A lubrication pump needs a valve that spills oil into its tank when the pressure gets too high. This is the housing of that valve.

1. It screws into an M10x1 port with 8 mm of thread, over a copper washer 10 x 14 x 1 mm. Oil at 2.0 MPa arrives through the port.
2. It holds a 6 mm ball and a spring: 6 mm outside, 0.8 mm wire, 15 mm free length, 4.24 N/mm. The valve must open at about 2.2 MPa.
3. An M8 x 16 set screw adjusts the spring from the outer end, with room for an M8 locknut 4 mm high.
4. Up to 0.6 L/min must spill freely into the tank around it.
5. It lies level in mineral oil, with 70 mm of room from the port's face.
6. 3,000 a year.

Everything but the spill hole lies on one axis, so the body is turned from hexagon bar. Free-cutting steel gives a clean seat and a strong thread for repeated setting.

At 2.2 MPa the 15.4 N of a spring compressed by 3.64 mm balances a 3 mm hole: 15.4 ÷ 7.07 mm² = 2.2 MPa. A 120° cone leads down to that hole, and the 6 mm ball touches it right at the 3 mm edge.

The chamber is 6.8 mm, which guides ball and spring loosely and is also the tapping drill for M8. The thread is 10 mm deep from the outer end. The screw stands 8 mm out when set, which leaves room for the locknut. It can go in only 2 mm further before the thread ends, so the setting cannot pass 3.4 MPa.

A 4 mm cross hole beside the ball spills the oil. The hexagon is 19 mm and covers the 14 mm washer; the rest is 18 mm round. The body ends 30 mm from the washer.

The model, in CadQuery:

```python
"""Relief body, drawn upright: z = 0 is its face on the washer, 1 mm out from the port's face, and z runs out to the set screw."""

from math import cos, radians, tan
import cadquery as cq

HEX_FACE = 0.96
PORT_D = 4
SEAT_D = 3
SEAT_CONE = 0.2
NIPPLE_L = 8
RELIEF_D = 18
RELIEF_AF = 19
RELIEF_HEX = 6
RELIEF_L = 30
RELIEF_SEAT = 6
SPILL_Z = 8.5
RELIEF_BORE = 6.8
RELIEF_TAP = 10


def turned(*profile):
    return cq.Workplane("XZ").polyline(profile).close().revolve(360, (0, 0), (0, 1))


def hex_head(af, height):
    """A hexagon on z = 0 with both ends chamfered."""
    r, edge = HEX_FACE * af / 2, af / 8
    ends = turned((0, 0), (r, 0), (r + edge, edge / 2), (r + edge, height - edge / 2), (r, height), (0, height))
    return cq.Workplane("XY").polygon(6, af / cos(radians(30))).extrude(height).intersect(ends)


def nipple(d, length):
    """A thread of pitch 1 under z = 0, with its relief and chamfer."""
    r = d / 2
    return turned((0, 0), (r - 0.75, 0), (r - 0.75, -2), (r, -2), (r, 0.75 - length), (r - 0.75, -length), (0, -length))


def valve_seat(room, z0, z1):
    """A chamber whose floor has a 120 degree cone down to the seat at z0."""
    r, floor = SEAT_D / 2, z0 + SEAT_CONE
    return turned((0, z0), (r, z0), (r + SEAT_CONE * tan(radians(60)), floor), (room / 2, floor), (room / 2, z1), (0, z1))


barrel = cq.Workplane("XY").circle(RELIEF_D / 2).extrude(RELIEF_L).faces(">Z").edges().chamfer(0.75)
through = cq.Workplane("XY", origin=(0, 0, -NIPPLE_L)).circle(SEAT_D / 2).extrude(NIPPLE_L + RELIEF_L)
tap = cq.Workplane("XY", origin=(0, 0, RELIEF_L)).circle(8 / 2).extrude(-RELIEF_TAP)  # M8
spill = cq.Workplane("YZ", origin=(0, 0, SPILL_Z)).circle(PORT_D / 2).extrude(-RELIEF_D)

result = (
    hex_head(RELIEF_AF, RELIEF_HEX)
    .union(barrel)
    .union(nipple(10, NIPPLE_L))
    .cut(through)
    .cut(valve_seat(RELIEF_BORE, RELIEF_SEAT, RELIEF_L))
    .cut(tap)
    .cut(spill)
)
```
